A pair of 5 W lamps lights the way for an underwater inspection vehicle at 200 m (2 MPa), and each needs a housing, 100 a year. Measured back from the window's inner face: the glass is 19.6 mm across and is pressed on by a screwed ring, 26 mm outside, with an M22 × 1 thread that ends at 5.5 mm. It seals on a 15 × 1.5 mm O-ring.

Behind it sits a round LED module, 12.9 mm across, from 1 to 12.5 mm, which must lose its heat to the sea. At the back, a holder's face lies at 21.5 mm and takes an M12 × 1 stud up to 9 mm long. The 3.5 mm lead leaves through that stud, and no water may follow it in.

All its interfaces are round and on one axis, so the body is turned from 6061-T6 bar. The metal takes the LED's 5 W straight to the water; anodising and a yellow powder coat keep the sea off it.

In front, a boss 15 mm across and 1.15 mm high carries the glass. The O-ring lies round it, squeezed from 1.5 to 1.15 mm, or 23%. Once the glass touches the boss, the ring can't crush the rubber further. The M22 thread follows, then the 24 mm body.

The LED sits in a 13.2 mm bore, 12.5 mm deep, bonded to its floor. Behind 5 mm of solid metal, pierced only by a 3.6 mm hole for the lead, a cup 8 mm wide and 12 mm deep opens through the 8 mm long stud. Resin poured there grips the lead, and depth presses it against the cup's floor.

The part in OpenSCAD (millimetres):

```openscad
// Lamp body. z runs aft from the front of the screwed ring; the window's inner face is at z = 4.5.

$fn = 96;
eps = 0.01;

BEZEL_L = 10;
BEZEL_LIP = 1.5;
LAMP_D = 24;
LAMP_L = 26;
LAMP_THREAD = 22;
LAMP_ROOM = 13.2;
LAMP_FLOOR = 17;
LAMP_STUD = 12;
LAMP_STUD_L = 8;
LAMP_LEAD_D = 3.5;
GLASS_T = 3;
LAMP_RING = 15;
LAMP_STEP = 1.15;
LAMP_CUP_D = 8;  // in the stud, filled while the front is still open
LAMP_CUP_L = 12;

GLASS_BACK = BEZEL_LIP + GLASS_T;
LAMP_NECK = BEZEL_L + 1.2;
LAMP_END = LAMP_L + LAMP_STUD_L;

LAMP_FRONT = [
    [LAMP_RING, GLASS_BACK],
    [LAMP_RING, GLASS_BACK + LAMP_STEP],
    [LAMP_THREAD - 1.2, GLASS_BACK + LAMP_STEP],
    [LAMP_THREAD, GLASS_BACK + LAMP_STEP + 0.6],
    // thread relief
    [LAMP_THREAD, LAMP_NECK - 1.5],
    [LAMP_THREAD - 1.6, LAMP_NECK - 1.5],
    [LAMP_THREAD - 1.6, LAMP_NECK],
    [LAMP_D, LAMP_NECK]
];
LAMP_REAR = [
    [LAMP_D, LAMP_L - 0.5],
    [LAMP_D - 1, LAMP_L],
    // stud relief
    [LAMP_STUD - 1.6, LAMP_L],
    [LAMP_STUD - 1.6, LAMP_L + 2],
    [LAMP_STUD, LAMP_L + 2],
    [LAMP_STUD, LAMP_END - 0.7],
    [LAMP_STUD - 1.4, LAMP_END]
];
LAMP_WAY = LAMP_LEAD_D + 0.1;
LAMP_CUP_Z = LAMP_END - LAMP_CUP_L;

// Revolves a profile of [diameter, z] about z, closed to the axis.
module turn(profile) {
    rotate_extrude()
        polygon(concat(
            [[0, profile[0][1]]],
            [for (p = profile) [p[0] / 2, p[1]]],
            [[0, profile[len(profile) - 1][1]]]
        ));
}

module bore(d, from, to) {
    translate([0, 0, from])
        cylinder(d = d, h = to - from);
}

difference() {
    turn(concat(LAMP_FRONT, LAMP_REAR));
    bore(LAMP_ROOM, GLASS_BACK - eps, LAMP_FLOOR);
    bore(LAMP_WAY, GLASS_BACK - eps, LAMP_END + eps);
    bore(LAMP_CUP_D, LAMP_CUP_Z, LAMP_END + eps);
}
```
